A display cabinet stands on four legs. Each is welded to a horizontal cross rail and also plugs into a hollow corner post above. Heights are from the underside of the cross rail.

- Cross rail: 20 mm square, butted against one side of the leg from 0 to 20.
- Post: a hollow 21 mm square on the leg's axis, from 0 upward. It slides on after both are coated.
- A 2.9 mm screw crosses the hollow at 105; the leg must stay below it.
- Floor: at -100. A bought M6 levelling foot takes the last 10 mm and screws into a push-in insert, sold for common square tubes.
- Loads: 280 N down, and 80 N sideways at the floor when the cabinet is slid. The foot may be wound out 8 mm.
- The welded frame hangs by its leg tops on thin hooks for coating. The hook's mark must be hidden in use.
- Dry rooms; 12,000 a year.

The leg has to be a post, a weld face and a plug at once, and one length of square tube does all three. I take stock S235 tube, 20 x 20 x 1.2 mm, sawn square. In the 21 mm hollow it has 0.5 mm a side for the coat and for folding errors.

The sideways load gives 80 x 108 = 8.6 N m at the rail. With a section modulus of 506 mm³ that is 17 MPa, so strength does not set the wall. A 1.2 mm wall is a stock size that can be MIG welded and takes a standard insert.

The length is 190 mm: 90 below the rail's underside and 100 above it. The top end stays 3.5 mm under the crossing screw, and the long overlap keeps the forces on the post low.

One 6 mm hole, 15 mm from the top and through one wall only, takes the coating hook. The post covers it.

CAD program (CadQuery, mm):

```python
"""Leg. Its lower end is at z = 0, so the cross rail's underside is at z = 90."""

import cadquery as cq

PLATE = 1.5
TUBE, TUBE_R = 20, 2
TUBE_WALL = 1.2
LEG_L, HANG_HOLE, HANG_Z = 190, 6, 175  # a leg ends as a spigot under the post's lowest screw, with a hole for the coating hook


def square_tube(length):
    bore = TUBE - 2 * TUBE_WALL
    inside = (
        cq.Workplane("XY")
        .rect(bore, bore)
        .extrude(length)
        .edges("|Z")
        .fillet(TUBE_R - TUBE_WALL)
    )
    return (
        cq.Workplane("XY")
        .rect(TUBE, TUBE)
        .extrude(length)
        .edges("|Z")
        .fillet(TUBE_R)
        .cut(inside)
    )


hang_hole = (
    cq.Workplane("XZ", origin=(0, -TUBE / 2, 0))
    .center(0, HANG_Z)
    .circle(HANG_HOLE / 2)
    .extrude(-2 * PLATE)
)

leg = square_tube(LEG_L).cut(hang_hole)

result = leg
```
